Lubrication service on this vacuum pump means swapping one cartridge from below, no more than every three years. The cup is the cartridge's body. It holds two felt rings and a felt wiper with 3 mL of synthetic ester oil.

With zero at the bottom cover's upper face, on which the cup stands:
- Sump in the base: 32 mm diameter, roof at 7.6 mm. Oil wicks end in the roof, and the felts must press against them.
- Felts: 29.6 mm diameter, 7 mm thick together when free. They must come out with the cup.
- Spinning oil cone on the axis: its 6.5 mm tip is at 1.8 mm.
- Bottom cover: a central pocket, 22 mm in diameter and 3 mm deep, is free for whatever the fitter pulls on.

There is no load beyond that pull. The pump runs upright or on its side, with up to 5 mbar round the cup. Plan for 1,500 a year.

The cup must bring its felts out with it and press them upward when fitted. I mould it in acetal, which ester oil does not attack and which is stiff enough in a thin wall.

- **Floor:** 1 mm thick, so the spinning cone's tip clears it by 0.8 mm. The felts then reach 8 mm under a roof at 7.6 mm, and 0.4 mm of squeeze keeps them on the wicks.
- **Bore:** 29 mm at the floor and 29.2 mm at the rim. The 29.6 mm felts are gripped all round and need no clip.
- **Height:** 7 mm. The rim stays 0.6 mm below the roof, so the felt touches first.
- **Outside:** 31.4 to 31.6 mm, which slides in the 32 mm sump. Inside and outside have the same draft, so the wall stays 1.2 mm.
- **Pull rib:** 18 mm long, 1.5 mm thick and 2.7 mm deep under the floor. It fits in the cover's pocket and gives pliers a hold. Its root is rounded where the pull enters the floor.

The model, in FreeCAD:

```python
"""Oil cup. Grips its felts, which stand proud and are pressed against the wicks; it is drawn out by the rib."""

import math

import FreeCAD as App
import Part
from FreeCAD import Vector

CUP_D = 31.4
CUP_BORE = 29
CUP_H = 7
CUP_FLOOR = 1
RIB_L = 18
RIB_W = 1.5
RIB_H = 2.7


def section(outside, inside):
    """Half section between two contours, to revolve."""
    points = [Vector(d / 2, 0, z) for d, z in outside + inside[::-1]]
    return Part.Face(Part.makePolygon(points + points[:1]))


def rims(part, *corners):
    """The round edges at these (diameter, z) corners."""
    return [edge for edge in part.Edges if isinstance(edge.Curve, Part.Circle)
            and any(abs(2 * edge.Curve.Radius - d) + abs(edge.Curve.Center.z - z) < 0.01 for d, z in corners)]


def rectangle(length, width, z):
    """Centred rectangular wire at height z."""
    x, y = length / 2, width / 2
    return Part.makePolygon([Vector(-x, -y, z), Vector(x, -y, z), Vector(x, y, z), Vector(-x, y, z), Vector(-x, -y, z)])


draft = 0.2
cup = section([(0, 0), (CUP_D, 0), (CUP_D + draft, CUP_H)],
              [(0, CUP_FLOOR), (CUP_BORE, CUP_FLOOR), (CUP_BORE + draft, CUP_H)])
cup = cup.revolve(Vector(0, 0, 0), Vector(0, 0, 1), 360)
cup = cup.makeFillet(0.5, rims(cup, (CUP_D, 0), (CUP_BORE, CUP_FLOOR)))

# The rib tapers by 1 degree a side, and is rounded into the underside of the cup
taper = 2 * RIB_H * math.tan(math.radians(1))
rib = Part.makeLoft([rectangle(RIB_L, RIB_W, 0), rectangle(RIB_L - taper, RIB_W - taper, -RIB_H)], True, True)
cup = cup.fuse(rib)
root = [edge for edge in cup.Edges if len(edge.Vertexes) == 2 and abs(edge.CenterOfMass.z) < 0.01]
cup = cup.makeFillet(0.4, root)

result = cup
Part.show(result)
```
